This cover closes three arc chutes, 48 mm apart, on a 600 V switch. Heights count from the plane of the rotor's axis, where cover and base meet; lengths count from the axis toward the line end. The rotor has 20 mm journals. The cover holds down chute walls 56.9 mm high, at 34 to 78 mm. Four 4.2 mm screws with 8 mm heads stand 80 mm to either side, at -19 and 34 mm.

Three rubber domes, 25 mm across with 5 mm push-in stems, sit at 18.5 mm, their bases 57 mm high. Together they stop 2.5 J in 6.8 mm, pushed toward the load end and 40° up. Gas must leave at the load end. On the left a moving fork comes to 71 mm from the centre at 57 mm height, and to 80 mm at 46 mm. The door is 77 mm up. 2,000 a year.

Partitions, ducts and dome seats in one insulating piece call for a moulding. Flame-retardant polycarbonate takes the blows. Walls are 2.5 mm with 0.6° of draft, and the roof's inside is at 57 mm, just over the chute walls.

Gas rises at the line end of each chute into a duct on the roof and runs back to the load end. All three ducts open the same way, so one slide forms them. The left edge is bevelled by 25° to clear the fork.

The domes' peak force is about 2 × 2.5/0.0068 = 735 N. Acting 57 mm up, it tips the cover and lifts each screw ear at 34 mm with some 470 N. A plain ear, 11 x 5 mm, would see about 69 MPa, above what polycarbonate bears. Two gussets, 2 mm thick and 25 mm high, brace each of these ears and stand 9 mm apart for the screw head. Half collars back the domes on the load side.

The part in CadQuery (millimetres):

```python
"""Arc cover. Shut toward the door: a duct for each pole cools the gas and lets it out toward the load end, away from latch and handle."""

from math import cos, radians, sin
import cadquery as cq


def polar(r, angle, about=(0, 0)):
    return about[0] + r * cos(radians(angle)), about[1] + r * sin(radians(angle))


BAR_W = 20
PLAY = 0.2
DRAFT = 1
PITCH = 48
THROW = 50
POLES = (-PITCH, 0, PITCH)
COVER_T = 2.5
COVER_H = 57
COVER_DRAFT = 0.6
BASE_TOP = 83
COVER_END = -21.5
COVER_L, COVER_MID = BASE_TOP - COVER_END, (BASE_TOP + COVER_END) / 2
DUCT_W = 28
DUCT_H = 6
DUCT_AT = 58
COVER_EARS, COVER_EAR_T, COVER_EAR_W = [(x, y) for x in (-80, 80) for y in (-19, 34)], 5, 11
GUSSET_T, GUSSET_GAP, GUSSET_L, GUSSET_H, GUSSET_TOE = 2, 9, 14, 25, 7
BUFFER_D = 25
BUFFER_STEM = 5
BUFFER_COLLAR = 4
BUFFER_AT = (COVER_H * cos(radians(THROW)) - (BAR_W + BUFFER_D) / 2) / sin(radians(THROW))
JOURNAL_D = 20
CHUTE_W = 29
CHEEK_T = 2
SHOULDER_X, SHOULDER_LEAN = PITCH + CHUTE_W / 2 + CHEEK_T + 0.5, 25  # the cover's bevelled left edge


def rounded(width, length, r):
    return cq.Sketch().rect(width, length).vertices().fillet(r)


def cover_shoulder(offset=0):
    """It leans away from the moving fork, which overruns its end position as its rubber stop gives."""
    out, up = polar(1, SHOULDER_LEAN)
    plane = cq.Plane(origin=(-SHOULDER_X, 0, COVER_H), xDir=(0, 1, 0), normal=(-out, 0, up))
    return cq.Workplane(plane).workplane(offset=offset).rect(300, 300).extrude(100)


def half_collar():
    r = (BUFFER_D + COVER_T) / 2 + PLAY
    inner, outer = r - COVER_T / 2, r + COVER_T / 2
    return (
        cq.Workplane(origin=(0, 0, COVER_H))
        .moveTo(-outer, 0)
        .threePointArc((0, -outer), (outer, 0))
        .threePointArc((r, COVER_T / 2), (inner, 0))
        .threePointArc((0, -inner), (-inner, 0))
        .threePointArc((-r, COVER_T / 2), (-outer, 0))
        .close()
        .extrude(-BUFFER_COLLAR, taper=DRAFT)
    )


def cover_cells():
    cells = (
        cq.Workplane()
        .pushPoints([(x, COVER_MID) for x in POLES])
        .placeSketch(rounded(PITCH - COVER_T, COVER_L - 2 * COVER_T, 4))
        .extrude(COVER_H, taper=COVER_DRAFT)
        .faces(">Z")
        .edges()
        .fillet(3)
        .cut(cover_shoulder())
    )
    # a half collar backs each buffer
    for x in POLES:
        cells = cells.cut(half_collar().translate((x, BUFFER_AT, 0)))
    # each chute opens into its duct
    chute_end = BASE_TOP - COVER_T
    chutes = (
        cq.Workplane()
        .pushPoints([(x, (DUCT_AT + chute_end) / 2) for x in POLES])
        .rect(DUCT_W, chute_end - DUCT_AT)
        .extrude(COVER_H + COVER_T + DUCT_H, taper=COVER_DRAFT)
    )
    stems = (
        cq.Workplane(origin=(0, 0, COVER_H))
        .pushPoints([(x, BUFFER_AT) for x in POLES])
        .circle(BUFFER_STEM / 2)
        .extrude(COVER_T + 1)
    )
    # the rotor's seats
    seats = cq.Workplane("YZ").circle(JOURNAL_D / 2 + 0.15).extrude(1.5 * PITCH + COVER_T, both=True)
    return cells.union(chutes).union(stems).union(seats)


def cover_ducts():
    return (
        cq.Workplane("XZ", origin=(0, COVER_END, 0))
        .pushPoints([(x, COVER_H + COVER_T + DUCT_H / 2) for x in POLES])
        .rect(DUCT_W - 1, DUCT_H + 1)
        .extrude(COVER_END - DUCT_AT - 1, taper=COVER_DRAFT)
    )


def cover_gussets():
    """They brace the two ears that take the buffers' blow."""
    x, y = 1.5 * PITCH, COVER_EARS[-1][1]
    gap = (
        cq.Workplane(origin=(x + GUSSET_L / 2, y, COVER_EAR_T))
        .rect(GUSSET_L, GUSSET_GAP)
        .extrude(GUSSET_H, taper=-COVER_DRAFT)
    )
    slope = (
        cq.Workplane("XZ")
        .polyline([(x, GUSSET_H), (x + GUSSET_L, GUSSET_TOE), (x + GUSSET_L, GUSSET_H)])
        .close()
        .extrude(100, both=True)
    )
    return (
        cq.Workplane(origin=(x + GUSSET_L / 2, y, 0))
        .rect(GUSSET_L, GUSSET_GAP + 2 * GUSSET_T)
        .extrude(GUSSET_H, taper=COVER_DRAFT)
        .cut(gap)
        .cut(slope)
        .mirror("YZ", union=True)
    )


shell = (
    cq.Workplane()
    .pushPoints([(0, COVER_MID)])
    .placeSketch(rounded(3 * PITCH + COVER_T, COVER_L, 6.5))
    .extrude(COVER_H + COVER_T, taper=COVER_DRAFT)
    .faces(">Z")
    .edges()
    .fillet(5.5)
    .cut(cover_shoulder(COVER_T))
)
hoods = (
    cq.Workplane()
    .pushPoints([(x, COVER_MID) for x in POLES])
    .rect(DUCT_W + 2 * COVER_T, COVER_L)
    .extrude(COVER_H + 2 * COVER_T + DUCT_H, taper=COVER_DRAFT)
)
ears = (
    cq.Workplane()
    .pushPoints([(x * 0.94, y) for x, y in COVER_EARS])
    .slot2D(COVER_EARS[-1][0] * 0.12 + COVER_EAR_W, COVER_EAR_W)
    .extrude(COVER_EAR_T)
)
screws = cq.Workplane().pushPoints(COVER_EARS).circle(4.5 / 2).extrude(COVER_EAR_T)

result = (
    shell.union(hoods)
    .union(ears)
    .union(cover_gussets())
    .cut(screws)
    .cut(cover_cells())
    .cut(cover_ducts())
)
```
